Design the output gear and spindle of a side-brush drive for a robot vacuum. It stands upright, with heights from the floor.

- Driven by an acetal pinion 16 mm away: module 0.5, 10 teeth, 20 degrees, shift +0.35, at heights 16.6 to 21.6 mm.
- The pinion is part of an idler, whose wheel turns above it: 25.7 mm across, at heights 21.6 to 24.6 mm. It leaves 3.2 mm from the spindle's axis, so the shaft must be thinner than that radius there.
- Lower bearing: a bore from 11.5 to 16.9 mm high, which tapers from 8.3 mm at the top to 8.1 mm. Its top face carries the gear.
- Upper bearing: a 4.2 mm blind bore from 26.2 to 29 mm high.
- The brush pushes on from below. Its socket is a 6.15 mm hexagon from 10.4 mm down to a seat at 7.3 mm. One 2.2 mm thread-forming screw, entering 7.7 mm past the seat, holds it.
- 150 rpm; 0.03 N m running, 0.13 N m when jammed.
- Dust and hair about.
- Two per robot, 200,000 a year.

Gear, spindle and brush drive are one moulding, because a pressed joint would have to survive every jam. The centre distance calls for 54 teeth at module 0.5 with a -0.35 shift. A jam puts 0.13 / 0.0135 = 9.6 N on a tooth 4 mm wide, about 16 MPa. Nylon takes that and the knocks, and it is unlike the acetal that it meshes with.

The spindle tapers from 8 to 7.8 mm in the lower bearing, and a 4 mm journal runs in the upper one. With the journals far apart, a pull on the bristles tilts the gear little.

Below the spindle, a 6 mm hexagon carries the torque, so the screw only holds the brush on. Its pilot hole is 8.5 mm deep. A second hole cores the shaft from above and leaves 2 mm of plastic between the two, so there is less in the spindle's middle to sink.

CAD program (CadQuery, mm):

```python
"""Brush gear."""

import math
import cadquery as cq

RIB_DRAFT = 0.5
PILOT = 1.7                       # thread-forming screw, 2.2
SHIFT, BACKLASH = 0.35, 0.08
GEAR_WEB = 1.8
HUB_TOP = 10.4
HUB_SEAT = 7.3
BRUSH_HEX = 6
MODULE, WHEEL = 0.5, 54           # module, wheel
BOX_TOP = 26.2
SPIGOT_D = 12
SPINDLE_D = 8


def lean(height, draft):
    return height * math.tan(math.radians(draft))


def spun(*corners):
    """A profile (r, z) revolved about the z axis."""
    return cq.Workplane("XZ").polyline(corners).close().revolve(360, (0, 0, 0), (0, 1, 0))


def teeth(module, count, shift, z0, z1):
    """An involute spur gear, 20 degrees, with a gap on -x."""
    pitch, pressure = module * count / 2, math.radians(20)
    base, tip, root = pitch * math.cos(pressure), pitch + module * (1 + shift), pitch - module * (1.25 - shift)

    def involute(r):
        return math.tan(math.acos(base / r)) - math.acos(base / r)

    def half(r):
        thickness = module * (math.pi / 2 + 2 * shift * math.tan(pressure)) - BACKLASH / 2
        return thickness / (2 * pitch) + involute(pitch) - involute(r)

    def on(r, a):
        return (r * math.cos(a), r * math.sin(a))

    mid, step = (root + tip) / 2, math.tau / count
    profile = cq.Workplane("XY", origin=(0, 0, z0)).moveTo(*on(root, step / 2 - half(root)))
    for k in range(count):
        middle = (k + 0.5) * step
        if k > 0:
            profile = profile.lineTo(*on(root, middle - half(root)))
        profile = (
            profile
            .threePointArc(on(mid, middle - half(mid)), on(tip, middle - half(tip)))
            .lineTo(*on(tip, middle + half(tip)))
            .threePointArc(on(mid, middle + half(mid)), on(root, middle + half(root)))
        )
    return profile.close().extrude(z1 - z0)


low, high = 17, 21

# a wheel with a rim, a hub and a web between them
hub_r = SPIGOT_D / 2 - 0.6
inside = MODULE * (WHEEL / 2 - 1.25 - SHIFT) - 1.4
wheel = teeth(MODULE, WHEEL, -SHIFT, low, high).cut(
    spun((hub_r, low), (inside, low), (inside - 0.2, high - GEAR_WEB), (hub_r + 0.2, high - GEAR_WEB))
)

spindle = spun(
    (0, HUB_TOP),
    (SPINDLE_D / 2 - 0.1, HUB_TOP),
    (SPINDLE_D / 2, low),
    (2.8, high),
    (2.7, BOX_TOP - 0.2),
    (2, BOX_TOP - 0.2),
    (2, BOX_TOP + 2.1),
    (1.7, BOX_TOP + 2.4),
    (0, BOX_TOP + 2.4),
)

hexagon = (
    cq.Workplane(cq.Plane((0, 0, HUB_TOP), (1, 0, 0), (0, 0, -1)))
    .polygon(6, BRUSH_HEX / math.cos(math.radians(30)))
    .extrude(HUB_TOP - HUB_SEAT, taper=RIB_DRAFT)
)

pilot = spun(
    (0, HUB_SEAT),
    (PILOT / 2 + 0.3, HUB_SEAT),
    (PILOT / 2, HUB_SEAT + 0.3),
    (PILOT / 2 - lean(8.5, RIB_DRAFT), HUB_SEAT + 8.5),
    (0, HUB_SEAT + 8.5),
)

top, bottom = BOX_TOP + 2.4, HUB_SEAT + 10.5
bore = spun((0, top), (1, top), (1 - lean(top - bottom, RIB_DRAFT), bottom), (0, bottom))

result = wheel.union(spindle).union(hexagon).cut(pilot).cut(bore)
```
